A mobile laboratory chiller needs the vessel for its open bath. Positions are in mm from the vessel's axis at its inside floor, x right and y to the rear.
- Hold 3 L of water with glycol or ethanol at −20 to 30 °C, with 25 mm left below the rim. Coil and fittings displace another 0.2 L.
- The coil's spacers reach 79.5 mm from the axis.
- A sponge seal, 150 to 182 mm across, presses on the rim from above.
- Fittings pass through the floor: 12 mm across at (−56, 20), (−35, 42), (61, 18), (35, 42) and (0, 62); 8 mm at (30, −25) and (−45, −20); 18 mm at (0, 40).
- Cabinet walls stand 248 mm apart and a shelf lies 226 mm below the rim. Sides and floor each need room for 30 mm of insulation.
- Users wipe it with 70% ethanol.
- 1,500 a year.

Coolant, wiping and leak-tight fittings call for stainless 304, 1 mm thick, with the fittings welded in. Deep drawing would start from a blank of √(184² + 4 × 160 × 190) = 394 mm, rim included. That is 2.5 times the diameter, too much for one draw, so the vessel is spun and then drilled.

The 160 mm inside diameter leaves 0.5 mm outside the coil's spacers. Liquid and fittings fill 3.2 L / 201 cm² = 159 mm, so a depth of 190 mm leaves about 30 mm below the rim.

The floor's 8 mm corner radius can be wiped. It also keeps the floor flat out to 72 mm from the axis, while the outermost hole ends at 69.7 mm. Holes are 0.1 mm wider than their fittings.

The rim turns outward to 184 mm. Its flat part starts at 168 mm, so the seal bears on a ring 7 mm wide.

The model, in OpenSCAD:

```openscad
// Tank.

$fn = 192;

SKIN = 1;
TANK_D = 160;
TANK_DEPTH = 190;
TANK_FLANGE = 184;
TANK_CORNER = 8;
TANK_LIP = 3;

// in the tank's floor
COLD_IN = [-56, 20];
COLD_OUT = [-35, 42];
WELLS = [[30, -25], [-45, -20]];
FLOAT = [0, 40];
SUCTION = [61, 18];
RETURN = [35, 42];
JET = [0, 62];

WELL_D = 8;
GLAND_D = 12;
BOSS_D = 18;
STUB_TUBE = [12, 1.5];

TANK_FITTINGS = [
    for (p = [COLD_IN, COLD_OUT]) [p, GLAND_D],
    for (p = WELLS) [p, WELL_D],
    for (p = [SUCTION, RETURN, JET]) [p, STUB_TUBE[0]],
    [FLOAT, BOSS_D]
];

function arc(centre, r, from, to, steps = 24) =
    [for (i = [0:steps]) let (a = from + (to - from) * i / steps)
        centre + r * [cos(a), sin(a)]];

function reversed(points) = [for (i = [len(points) - 1:-1:0]) points[i]];

// The tank's inside from axis to flange, or the line that lies out beyond it.
function tank_line(out = 0) =
    let (
        r = TANK_D / 2 + out,
        top = TANK_DEPTH - out,
        corner = TANK_CORNER + out,
        lip = TANK_LIP + SKIN - out
    )
    concat(
        [[0, -out]],
        arc([r - corner, corner - out], corner, -90, 0),
        arc([r + lip, top - lip], lip, 180, 90),
        [[TANK_FLANGE / 2, top]]
    );

// Holes through the sheet that lies at each point.
module holes(d, points) {
    for (p = points)
        translate([p[0], p[1], 0])
            cylinder(d = d, h = 10, center = true);
}

module tank() {
    difference() {
        rotate_extrude()
            polygon(concat(tank_line(SKIN), reversed(tank_line())));
        for (fitting = TANK_FITTINGS)
            holes(fitting[1] + 0.1, [fitting[0]]);
    }
}

tank();
```
